Behind a robot's elbow a small motor drives a hollow shaft by a short toothed belt. Your part carries the motor and the shaft's rear bearing, and closes part of the housing's open back.

Datum: the housing's back face, seen from behind, x to the right, y up, zero on the elbow axis.

- Shaft at (0, 60). Bearing 27 mm outside, 4 wide. It must be free to slide lengthwise; its inner ring is tight.
- Motor at (-32.5, 60): pilot 30, four M3 on 46 at 45°. It must move 1 mm each way along x to tighten the belt.
- Housing: M4 threads at (-30, 9), (10, 9), (-30, 94), (10, 94); 4 mm dowel holes at (-10, 9) and (-10, 94).
- Two M3 posts for a cable bridge at (14, 44) and (12, 82).

Belt pull is at most about 100 N. A cover leaves 55 mm to each side and heights from -5 to 99. Right of x = 22 the opening belongs to cables and hands. 1,000 a year.

This is a flat plate with one precise bore, so I laser cut the outline and the motor's window from 6 mm 6061-T6 sheet. Bearing seat, dowel holes and screw slots are then machined in one set-up, which ties the shaft's bearing to the dowels, and so to the housing.

The bearing's bore is 27.02 mm and goes right through, so the outer ring floats lengthwise. The 6 mm thickness holds the 4 mm bearing with 2 mm to spare.

The motor's window is a slot 30.2 mm high, and its four screw holes are slots too, each with 1 mm of travel either way. Between window and bearing bore about 2.9 mm of metal is left, which is enough for a belt pull of 100 N.

The outline runs from x = -54 to 19 and from y = 3 to 98. It stays inside the cover and leaves the right side of the opening free.

The part in CadQuery (millimetres):

```python
"""Roll plate."""

import math
import cadquery as cq


ELBOW_OFFSET = 60
LEAD_IN = 0.5
SLIDING = 0.02
DOWEL_FIT = 0.02  # a dowel's hole is so much under its size in the piece that keeps it, and over in the other
CLEAR = {3: 3.4, 4: 4.5, 5: 5.5, 6: 6.6, 8: 9, 10: 11}
MOTOR50 = {"pilot": 30, "circle": 46, "bolt": 3}  # ordered with a tapped flange, to be screwed from the front
B6704 = (20, 27, 4)
ROLL_CENTRES, ROLL_PLATE_T, SLIDE = 32.5, 6, 1  # the motor lies level with the hollow shaft; its body ends 5 above the housing's bore of 70 round the elbow axis, through which the elbow's own motor is drawn out
ROLL_PLATE_SCREWS, ROLL_DOWEL, ROLL_DOWELS = [(u, v) for v in (9, 94) for u in (-30, 10)], (4, 12), [(-10, 9), (-10, 94)]
BRIDGE_POSTS = [(14, 44), (12, 82)]
ROLL_MOTOR = (-ROLL_CENTRES, ELBOW_OFFSET, 0)


def upright(u, v):
    """Selects the plate's upright edge at a corner."""
    return cq.selectors.NearestToPointSelector((u, v, ROLL_PLATE_T / 2))


# Beside the plate the housing's back stays open for the harness and a hand.
plate = (
    cq.Workplane("XY")
    .polyline([(-36, 3), (19, 3), (19, 98), (-36, 98), (-40, 83), (-54, 81), (-54, 36)])
    .close()
    .extrude(ROLL_PLATE_T)
    .edges("|Z and (<Y or >Y)").fillet(6)
    .edges(upright(-40, 83)).fillet(12)
    .edges(upright(-54, 81)).fillet(3)
    .edges(upright(-54, 36)).fillet(6)
)

# bearing seat
plate = (
    plate.faces(">Z").workplane(origin=(0, ELBOW_OFFSET, 0))
    .hole(B6704[1] + SLIDING)
    .edges(cq.selectors.NearestToPointSelector((0, ELBOW_OFFSET, ROLL_PLATE_T)))
    .chamfer(LEAD_IN)
)

# The motor slides in its slots to tighten the belt.
bolt_pitch = MOTOR50["circle"] / math.sqrt(2)
pilot_slot = (
    cq.Workplane("XY", origin=ROLL_MOTOR)
    .slot2D(2 * SLIDE + MOTOR50["pilot"] + 0.2, MOTOR50["pilot"] + 0.2)
    .extrude(ROLL_PLATE_T)
)
bolt_slots = (
    cq.Workplane("XY", origin=ROLL_MOTOR)
    .rarray(bolt_pitch, bolt_pitch, 2, 2)
    .slot2D(2 * SLIDE + CLEAR[MOTOR50["bolt"]], CLEAR[MOTOR50["bolt"]])
    .extrude(ROLL_PLATE_T)
)
plate = plate.cut(pilot_slot).cut(bolt_slots)

# screw holes, dowel holes and post threads
for d, points in [
    (CLEAR[4], ROLL_PLATE_SCREWS),
    (ROLL_DOWEL[0] - DOWEL_FIT, ROLL_DOWELS),
    (3, BRIDGE_POSTS),
]:
    plate = plate.faces(">Z").workplane(origin=(0, 0, 0)).pushPoints(points).hole(d)

result = plate
```
